This bar closes the top of a hollow beam and carries half a section's length of profile rail. Sizes are from its outer long edge and from the end at the section's end plate.

- Length 2,060 mm; at its other end it is welded to a second bar that continues the rail.
- Below it stand two 10 mm walls: one flush with the outer edge, the other with its middle 160 mm in.
- Rail: 34 mm wide, middle 30 mm in, underside 25 mm above the walls.
- Rail screws: M8 every 80 mm, the first 20 mm from the end; they reach 13 mm into the bar.
- This rail is set sideways from the carriage, so nothing may hold its flanks.
- A block 106 mm long presses with up to 5 kN.
- The rail's bed must be straight after all welding.
- 60 needed yearly.

Straightness after welding decides the order of work. I saw the bar from S355 flat, 160 by 30 mm, weld it in, have the whole section stress relieved, and only then mill and tap it.

A groove 40 mm wide and 5 mm deep leaves 25 mm under the rail. The rail has 3 mm free on each side, so it can follow the carriage. The 26 M8 holes are 15 mm deep and stay blind. The last lies 40 mm from the joint, so the 80 mm pitch can run on into the next bar.

The rail stands close to the outer wall, which takes most of the load. Bending between the walls is 5 kN × 130 × 25 / 155 = 105 N m; over the block's 106 mm that is about 10 MPa.

Two 6.6 mm holes hold the milling fixture. Two 10 mm holes lie near the outer end.

CAD program (CadQuery, mm):

```python
"""Far rail seat. The origin is the middle of its underside: the outer long edge is y = -80, and the end at the end plate is x = -1030."""

import cadquery as cq

BED_STOCK = 5
CLEAR = {4: 4.5, 5: 5.5, 6: 6.6, 8: 9, 10: 11, 12: 13.5, 16: 17.5}  # ISO 273 clearance holes


def grid(xs, ys):
    return [(x, y) for x in xs for y in ys]


def row(count, pitch):
    """Evenly spaced places, centred on 0."""
    return [(k - (count - 1) / 2) * pitch for k in range(count)]


SECTION_L = 4160
END_T = 20
BEAM_L = SECTION_L - 2 * END_T
BEAM_OUT = 495
SEAT_W, SEAT_T = 160, 25  # thickness under the rail
SEAT_L = BEAM_L / 2  # a seat is butt-welded from two bars, and a section is milled half by half on a table of 2440
SEAT_X = BEAM_OUT - SEAT_W / 2
RAIL_X = 465
RAIL_W = 34
RAIL_PITCH = 80
SEAT_HOLES = grid(row(SECTION_L // RAIL_PITCH, RAIL_PITCH), [SEAT_X - RAIL_X])
GROOVE_W = 40  # milled in the welded section. The carriage's other rail, the master, is cramped to its groove's outer wall as it is screwed down; this one lies free, and follows the carriage
SEAT_END_HOLES = grid([s * (BEAM_L / 2 - d) for s in (-1, 1) for d in (16, 46)], [23])
SEAT_FIXTURE_HOLES = grid(row(4, 1040), [23])  # for the milling fixture
TAP_DEPTH = 15  # of the M8 holes under the rails


def seat_holes(points, end):
    """Those of a section's holes that fall on the bar at one of its ends, from that bar's middle."""
    return [(x - end * SEAT_L / 2, y) for x, y in points if end * x > 0]


def groove_y(master):
    return SEAT_X - RAIL_X + master * (GROOVE_W - RAIL_W) / 2


def seat(end, master):
    low = (True, True, False)
    groove = cq.Workplane("XY", origin=(0, groove_y(master), SEAT_T)).box(SEAT_L, GROOVE_W, BED_STOCK, centered=low)
    return (
        cq.Workplane("XY")
        .box(SEAT_L, SEAT_W, SEAT_T + BED_STOCK, centered=low)
        .cut(groove)
        .copyWorkplane(cq.Workplane("XY", origin=(0, 0, SEAT_T)))
        .pushPoints(seat_holes(SEAT_HOLES, end))
        .hole(8, TAP_DEPTH)
        .copyWorkplane(cq.Workplane("XY", origin=(0, 0, SEAT_T + BED_STOCK)))
        .pushPoints(seat_holes(SEAT_END_HOLES, end))
        .hole(10)
        .copyWorkplane(cq.Workplane("XY", origin=(0, 0, SEAT_T + BED_STOCK)))
        .pushPoints(seat_holes(SEAT_FIXTURE_HOLES, end))
        .hole(CLEAR[6])
    )


SEATS = {"Near master seat": (-1, True), "Far master seat": (1, True), "Near rail seat": (1, False), "Far rail seat": (-1, False)}  # end, master; the two rail seats lie turned half round in the section, so the far one has end -1

result = seat(*SEATS["Far rail seat"])
```
